This is the upper deck of a 5-inch quadcopter, on which the battery rides. Origin at the craft's centre, x sideways, y towards the tail.

- Rests on five 4.5 mm posts with M3 threads, at (±24.5, ±21.5) and (0, 55.5).
- A 75 g pack lies on a 26 x 38 mm pad at the centre and presses down with up to 8 N. A 20 mm strap goes round pack and deck and must not creep fore or aft.
- Two upright camera plates, 2.5 mm thick, have their inner faces at x = ±10. Each has a slot from y = -42.025 to -38.475 that takes sheet up to 2.2 mm thick and must be engaged. Behind y = -35.5 they pass over the deck.
- A 2.4 mm antenna stem crosses the deck's level at (0, 62).
- Propeller blades sweep circles of 63.5 mm radius round (±81, ±68) at this height.
- Light and damp-proof; we stock no carbon or glass fibre.

The load is small and spread over five posts, so low mass leads. I rout the deck from 2 mm phenolic laminate, half as dense as aluminium.

The outline follows the jobs. Four corners reach out to the posts and stay more than 4 mm clear of the blades. Between them the plate narrows to a 31 mm waist, whose flared shoulders keep the strap in place. A tongue runs back to the tail post and ends in a notch that centres the antenna.

At the nose a 3.5 mm long tenon on each side fills the camera plate's slot and ends flush with its outer face. A round relief of 0.9 mm radius behind each tenon lets the cutter finish the corner, so the camera plate seats fully.

Triangular cut-outs fore and aft, four windows in the middle and two slots near the tail take out material between the posts.

CAD program (CadQuery, mm):

```python
"""Top plate."""

import math
import cadquery as cq

PLATE = 2
ARM_T = 4
CLAMP_T = 1.5
CAGE_T = 2.5
POST_LONG = 20
POST_SHORT = POST_LONG - ARM_T - CLAMP_T
Z_BOTTOM = 3  # the lower deck's underside, above the ground
Z_ARM = Z_BOTTOM + PLATE
Z_CLAMP = Z_ARM + ARM_T
Z_DECK = Z_CLAMP + CLAMP_T
Z_TOP = Z_DECK + POST_SHORT
POST = (24.5, 21.5)
TAIL_POST = 55.5
M3_HOLE = 3.2
CORNER = 0.9  # least inside radius of this plate
CAGE_WIDTH = 20
TOP_TENON = (-40.25, 3.5)
BRIDGE_Y = -35.5  # the camera plates' rear edges, where they pass through notches in this plate
TOP_EDGE = [(5, -32, 3), (6.4, -39, 3), (8.5, TOP_TENON[0] - TOP_TENON[1] / 2, 1), *[(CAGE_WIDTH / 2 + CAGE_T, TOP_TENON[0] + end * TOP_TENON[1] / 2, 0.3) for end in (-1, 1)],
            (CAGE_WIDTH / 2, TOP_TENON[0] + TOP_TENON[1] / 2, 0), (CAGE_WIDTH / 2, BRIDGE_Y + CORNER, CORNER), (14.8, BRIDGE_Y + CORNER, 1), (21.5, -26.5, 5),
            (28.3, -26.2, 3.6), (29.2, -19, 3.6), (15.5, -9.5, 4), (15.5, 9.5, 4), (29.2, 19, 3.6),
            (27.3, 26.8, 3.6), (12.3, 25, 4), (11.6, 41, 40), (9.5, 52.5, 3), (4.8, 55.5, 3), (2.8, 62.5, 0.7)]
TOP_CUTOUTS = ([(0, -30.3, 1), (8.5, -24, 1), (-8.5, -24, 1)], [(0, 41.5, 1), (4.6, 48.8, 1), (-4.6, 48.8, 1)])
TAIL_SLOT = (4, 33, 21, 3)  # x, y, length, width
DECK_WINDOW, DECK_WINDOW_R = (6.5, 13.5, 6, 5), 2  # x, y, width, length
ANTENNA_FOOT = (59, 11.3)
ANTENNA_LEAN = 12
STEM_D = 2.4


def four(x, y):
    return [(x, y), (-x, y), (-x, -y), (x, -y)]


def both_sides(half):
    """A whole outline from its +x half."""
    return half + [(-x, y, r) for x, y, r in reversed(half) if x]


def outline(corners):
    """A flat shape from its corners (x, y, radius)."""
    ends = []
    for before, (x, y, radius), after in zip(corners[-1:] + corners, corners, corners[1:] + corners[:1]):
        at = cq.Vector(x, y)
        back, on = (cq.Vector(*before[:2]) - at).normalized(), (cq.Vector(*after[:2]) - at).normalized()
        half = back.getAngle(on) / 2
        run = radius / math.tan(half)
        ends.append((at + back * run, at + (back + on).normalized() * (radius / math.sin(half) - radius), at + on * run))
    shape = cq.Workplane("XY").moveTo(ends[-1][2].x, ends[-1][2].y)
    for start, middle, end in ends:
        shape = shape.lineTo(start.x, start.y)
        if (end - start).Length > 1e-6:
            shape = shape.threePointArc((middle.x, middle.y), (end.x, end.y))
    return shape.close()


POSTS = four(*POST)
ANTENNA_NOTCH = ANTENNA_FOOT[0] + (Z_TOP - ANTENNA_FOOT[1]) * math.tan(math.radians(ANTENNA_LEAN))

plate = outline(both_sides(TOP_EDGE)).extrude(PLATE)

# a relief behind each tenon
relief_y = TOP_TENON[0] + TOP_TENON[1] / 2 + CORNER
reliefs = cq.Workplane("XY").pushPoints([(-CAGE_WIDTH / 2, relief_y), (CAGE_WIDTH / 2, relief_y)]).circle(CORNER).extrude(PLATE)
plate = plate.cut(reliefs)

# centres the antenna behind the tail standoff
notch = cq.Workplane("XY").center(0, ANTENNA_NOTCH + 2).slot2D(4 + STEM_D + 0.1, STEM_D + 0.1, 90).extrude(PLATE)
plate = plate.cut(notch)

for corners in TOP_CUTOUTS:
    plate = plate.cut(outline(corners).extrude(PLATE))

x, y, length, width = TAIL_SLOT
slots = cq.Workplane("XY").pushPoints([(x, y), (-x, y)]).slot2D(length, width, 90).extrude(PLATE)
plate = plate.cut(slots)

windows = (
    cq.Workplane("XY")
    .pushPoints(four(*DECK_WINDOW[:2]))
    .rect(*DECK_WINDOW[2:])
    .extrude(PLATE)
    .edges("|Z")
    .fillet(DECK_WINDOW_R)
)
plate = plate.cut(windows)

holes = cq.Workplane("XY").pushPoints([*POSTS, (0, TAIL_POST)]).circle(M3_HOLE / 2).extrude(PLATE)
plate = plate.cut(holes)

result = plate
```
